- Joins a robot arm's round base to the top of a lifting column, and lets the arm come off again.
- Datum: the column's axis and its faced top.
- Column: 177.8 mm square, corners of radius 10, four M12 threads on a square of 148, two 8 mm dowel holes at radius 75, at 0° and 135°, and a central cable hole of 60.
- Arm base: 172 mm across, with eight M8 threads on a 150 circle, the first at 22.5°, dowel holes like the column's, and a spigot 133.9 across and 3 long.
- Load: 960 N m of tilt when the arm stops, and 1,147 N m of twist.
- With the lift down, covers stand 2 to 3 mm from the column's sides. Nothing may strike them or trap a finger.
- The arm base's screws may be fitted on the bench. 100 a year.

Two bolt patterns overlap here: M12 from above into the column, M8 from below into the arm. Heads of both must vanish, so the plate is milled from 6061 in two set-ups, 22 mm thick.

The outline copies the column, 177.8 mm square with R10 corners, so no edge stands out that could come down on the covers. The M12 heads sink into counterbores 12.5 mm deep, in the corners outside the round base, where a driver reaches them with the arm in place. The M8 heads sink 8.5 mm into the underside.

In tilt, the far pair of M12 has a lever of 163 mm to the opposite edge: 960 / (2 × 0.163) = 2.9 kN each, light for that size.

A recess of 134 mm, 3.5 deep, centres the arm's spigot. Two 8 mm dowels pressed through the plate stand out on both sides, and at 0° and 135° they let arm and column meet one way only. The cable hole matches the column's 60 mm.

CAD program (build123d, mm):

```python
"""Base plate. Flush with the column all round, so that it has no edge that comes down on the covers round the column."""

from dataclasses import dataclass
from build123d import *

Z = Vector(0, 0, 1)
UP = (Align.CENTER, Align.CENTER, Align.MIN)
DOWN = (Align.CENTER, Align.CENTER, Align.MAX)


def frame(origin, z, x=None):
    return Location(Plane(origin, x_dir=x, z_dir=z))


CLEARANCE = {3: 3.4, 4: 4.5, 5: 5.5, 6: 6.6, 8: 9, 10: 11, 12: 13.5, 16: 17.5}
COUNTERBORE = {3: 6.5, 4: 8, 5: 10, 6: 11, 8: 15, 10: 18, 12: 20}
SUNK_HEAD, SUNK_BELOW = 2.24, 0.3  # a countersunk head is 2.24 d across and lies 0.3 under the face
REAMER_ROOM = 1.5  # a blind hole is drilled so much deeper than it is reamed
COLUMN = 177.8
COLUMN_R = 10
CABLE_HOLE = 60
BASE_PLATE_T, BASE_BOLTS, BASE_CIRCLE, BASE_BORE, BASE_PILOT = 22, 148, 150, 128, 3
BASE_DOWEL = 8
BASE_DOWEL_ANGLES = (0, 135)


@dataclass(frozen=True)
class Holes:
    """Like holes. Each spot lies on the face that the drill enters, its z pointing out of the metal."""
    spots: list
    d: float
    depth: float
    blind: bool = False
    thread: float = 0
    pitch: float = 0
    thread_len: float = 0
    counterbore: tuple = (0, 0)
    countersink: float = 0
    reamed: bool = False

    @property
    def seats(self):
        """Where the heads of the screws come to lie."""
        return [spot * Pos(0, 0, -self.counterbore[1] - SUNK_BELOW * bool(self.countersink)) for spot in self.spots]


def clear(m, spots, depth, bored=0, sunk=False, d=None):
    return Holes(spots, d or CLEARANCE[m], depth, counterbore=(COUNTERBORE[m], bored) if bored else (0, 0), countersink=round(SUNK_HEAD * m + 2 * SUNK_BELOW, 2) * sunk)


def drill(*tables):
    for holes in tables:
        with Locations(*holes.spots):
            if holes.thread:
                Cylinder(holes.thread / 2, holes.thread_len, align=DOWN, mode=Mode.SUBTRACT)
            if holes.blind or not holes.thread:
                Cylinder(holes.d / 2, holes.depth, align=DOWN, mode=Mode.SUBTRACT)
            if holes.blind and holes.reamed:
                Cylinder(holes.d / 2 - 0.1, holes.depth + REAMER_ROOM, align=DOWN, mode=Mode.SUBTRACT)
            if holes.counterbore[1]:
                Cylinder(holes.counterbore[0] / 2, holes.counterbore[1], align=DOWN, mode=Mode.SUBTRACT)
            if holes.countersink:
                with Locations((0, 0, 1)):
                    Cone(holes.d / 2 - 0.1, holes.countersink / 2 + 1, (holes.countersink - holes.d) / 2 + 1.1, align=DOWN, mode=Mode.SUBTRACT)


def facing(way, points):
    return [frame(point, way) for point in points]


def polar(r, angle, z=0):
    return Vector(r, 0, z).rotate(Axis.Z, angle)


def bolt_circle(d, count, z, way=Z, start=0):
    return facing(way, [polar(d / 2, start + 360 * k / count, z) for k in range(count)])


def corners(length, width, z=0, x=0, y=0):
    return [Vector(x + i * length / 2, y + j * width / 2, z) for i in (-1, 1) for j in (-1, 1)]


def disc(d, z0, z1, mode=Mode.ADD, x=0, y=0):
    with Locations((x, y, z0)):
        Cylinder(d / 2, z1 - z0, align=UP, mode=mode)


def rounded(length, width, r, plane=Plane.XY, x=0, y=0):
    with BuildSketch(plane) as sketch:
        with Locations((x, y)):
            RectangleRounded(length, width, r)
    return sketch.sketch


def base_dowel_spots(z, way=Z):
    return facing(way, [polar(BASE_CIRCLE / 2, angle, z) for angle in BASE_DOWEL_ANGLES])


def base_plate_holes():
    return [clear(12, facing(Z, corners(BASE_BOLTS, BASE_BOLTS, BASE_PLATE_T)), BASE_PLATE_T, bored=12.5), clear(8, bolt_circle(BASE_CIRCLE, 8, 0, -Z, 22.5), BASE_PLATE_T, bored=8.5),
            Holes(base_dowel_spots(BASE_PLATE_T), BASE_DOWEL - 0.02, BASE_PLATE_T, reamed=True)]


with BuildPart() as plate:
    extrude(rounded(COLUMN, COLUMN, COLUMN_R), BASE_PLATE_T)
    disc(BASE_BORE + 6, BASE_PLATE_T - BASE_PILOT - 0.5, BASE_PLATE_T, Mode.SUBTRACT)
    disc(CABLE_HOLE, 0, BASE_PLATE_T, Mode.SUBTRACT)
    drill(*base_plate_holes())

result = plate.part
```
